Cables hang beside each driven wheel, and none may touch the turning hub. This part closes the inboard side of the wheel's sheet-metal guard and also holds a cable socket.

Datum: chassis top under the axle, x along travel, y inboard from the guard's edge. The guard's outside is 186 mm wide, rises straight to 96 mm, then slopes in at 45° to a roof at 152 mm. The part is welded to it.

The hub boss, 50 mm across, passes through at 49 mm height, ends at y 10, moves ±12 mm, and leaves downward with the wheel. The socket stands upright at x −22, y 25, its flange seated at 152 mm. Its body is 32 mm across, its flange 40 mm square, with two M3 screws at (+16, −16) and (−16, +16) from its centre. Plugging in takes 60 N. On one copy a 40 × 25 mm duct is bonded inboard, 93 to 118 mm up. 600 a year.

Wall, socket mount and hood are one piece of 1.5 mm steel sheet, laser cut with two bends, so only one part has to be positioned for welding. It is zinc plated after welding, together with the guard.

The wall follows the guard's outline up to 147.5 mm. Beside the tab this frees the bend, and leaves a gap 3.5 mm high under the roof. Its slot is 56 mm wide, which leaves 3 mm round the boss, and ends under a hood 89 mm up, 3 mm above the boss at full upward travel. It is open at the foot, so the wheel drops out without removing the guard.

The wall alone wouldn't keep leads off the boss: this turns 8.5 mm inboard of the wall, and a plain slot would stand open 15 mm above it at mid-travel, 27 mm at full droop. So the hood, 62 mm wide, reaches 40 mm inboard from the guard's edge, and a lead that sags comes to lie on it; the sheet is tumbled before bending, to round its edges. The hood ends 30 mm past the boss, level with the inboard side of the axle's carrier, which rises and falls with the boss. To touch the boss from there, a lead would have to turn back 30 mm between hood and carrier.

The hood is cut from the slot's own sheet, for which the slot widens to 65 mm from 50.5 mm up. It is bent over a die 60 mm wide and 80 mm high, beside which the wall's legs swing down.

Beside the hood, a lead from the duct could still slip down between wall and carrier. From the duct's end to the boss it would need 30 mm, and from there round the hood's side to the socket 80 mm, together 110 mm. The wiring's designer is asked to leave each of these leads at most 90 mm between duct and socket.

At the top a tab 43 mm wide folds inboard to carry the socket in a 32.4 mm hole. Plugging in bends it at the fold: 60 N × 23.5 mm / 16 mm³ = 88 MPa, which this sheet bears. The thickness also gives the two M3 threads three turns, enough for a socket that is mostly pushed down.

CAD program (build123d, mm):

```python
"""Inner cheek. Screens the wheel from the leads; the hub's boss rides in its slot, under a hood, and its folded mount carries the cable socket.

Here y runs outboard, from the wall's inboard face, which lies 1.5 mm inboard of the guard's edge.
"""

import math
from build123d import *

CHASSIS_Z = 32
CHASSIS_T = 4
FLOOR_TOP = CHASSIS_Z + CHASSIS_T
GUARD_X = 92
GUARD_Y = 150
GUARD_W = 68
GUARD_TOP = 187
GUARD_BEVEL = 55
GUARD_T = 1
GUARD_STEP_Z = 172
CHEEK_T = 1.5
BOSS_PLAY = 3
CHEEK_Y = GUARD_Y - GUARD_W / 2 - CHEEK_T
BULKHEAD_X = 22
BULKHEAD_Y = 91
BULKHEAD_D = 32
BULKHEAD_PLAY = 0.4
BULKHEAD_GRID = 32
MOUNT_X = (-44, -1)
MOUNT_Y = 70
WHEEL_D = 170
AXLE_Z = WHEEL_D / 2
HUB_BOSS = 50
TRAVEL = 12
HOOD_W = 62  # passes between the bushings on the axle's carrier
HOOD_L = 40  # from the guard's edge to the carrier's inboard side
HOOD_Z = AXLE_Z + TRAVEL - FLOOR_TOP + HUB_BOSS / 2 + BOSS_PLAY
EAST = (1, 0, 0)


def four(x, y):
    return [(x, y), (-x, y), (-x, -y), (x, -y)]


def folded(points, t, radii=None):
    """The section of a bent strip: points run along one face, the metal lies to their right; radii are the inside ones."""
    corners = [Vector(p) for p in points]
    ways = [(b - a).normalized() for a, b in zip(corners, corners[1:])]
    rights = [Vector(w.Y, -w.X) for w in ways]
    other = [c + (p + q) * (t / (1 + p.dot(q))) for c, p, q in zip(corners, rights[:1] + rights, rights + rights[-1:])]
    radii = radii or [t] * (len(corners) - 2)
    with BuildSketch() as section:
        Polygon(*reversed(corners), *other, align=None)
        for k, r in enumerate(radii, 1):
            inner, outer = (corners[k], other[k]) if ways[k - 1].cross(ways[k]).Z > 0 else (other[k], corners[k])
            fillet(section.vertices().sort_by_distance(outer)[0], r + t)
            fillet(section.vertices().sort_by_distance(inner)[0], r)
    return section.sketch


def holes(points, d):
    """Holes right through along z."""
    with Locations(*points):
        Hole(d / 2)


BULKHEAD_SCREWS = four(BULKHEAD_GRID / 2, BULKHEAD_GRID / 2)[::2]


def bulkhead_holes(x, y):
    holes([(x, y)], BULKHEAD_D + BULKHEAD_PLAY)
    holes([(x + u, y + v) for u, v in BULKHEAD_SCREWS], 3)


GUARD_H, GUARD_STEP_H = GUARD_TOP - FLOOR_TOP, GUARD_STEP_Z - FLOOR_TOP


def cheek_outline(foot, top):
    """The guard's outside between two heights over the chassis."""
    x, knee = GUARD_X + GUARD_T, GUARD_H - GUARD_BEVEL + GUARD_T * math.tan(math.radians(22.5))
    with BuildSketch() as outline:
        Polygon((x, foot), (x, knee), (x + knee - top, top), (top - knee - x, top), (-x, knee), (-x, foot), align=None)
    return outline.sketch


top, width = GUARD_H + GUARD_T, MOUNT_X[1] - MOUNT_X[0]
with BuildPart() as cheek:
    extrude(Plane.XZ * cheek_outline(0, top - 3 * CHEEK_T), -CHEEK_T)
    mount = folded([(MOUNT_Y - CHEEK_Y, top), (CHEEK_T, top), (CHEEK_T, GUARD_STEP_H)], CHEEK_T)
    extrude(Plane.YZ.offset(MOUNT_X[0]) * mount, width, dir=EAST)
    with BuildSketch(Plane.XZ):
        SlotCenterToCenter(2 * (AXLE_Z + TRAVEL - FLOOR_TOP), HUB_BOSS + 2 * BOSS_PLAY, rotation=90)
        with Locations((0, HOOD_Z + 2 * CHEEK_T)):  # the hood's own sheet, and the relief beside its bend
            Rectangle(HOOD_W + 2 * CHEEK_T, HOOD_L + CHEEK_T, align=(Align.CENTER, Align.MAX))
    extrude(amount=-CHEEK_T, mode=Mode.SUBTRACT)
    bulkhead_holes(-BULKHEAD_X, BULKHEAD_Y - CHEEK_Y)
    # The hood comes last, because the socket's holes are cut right through
    hood = folded([(CHEEK_T, HOOD_Z + 4 * CHEEK_T), (CHEEK_T, HOOD_Z), (CHEEK_T - HOOD_L, HOOD_Z)], CHEEK_T)
    extrude(Plane.YZ * hood, HOOD_W / 2, both=True)

result = cheek.part
```
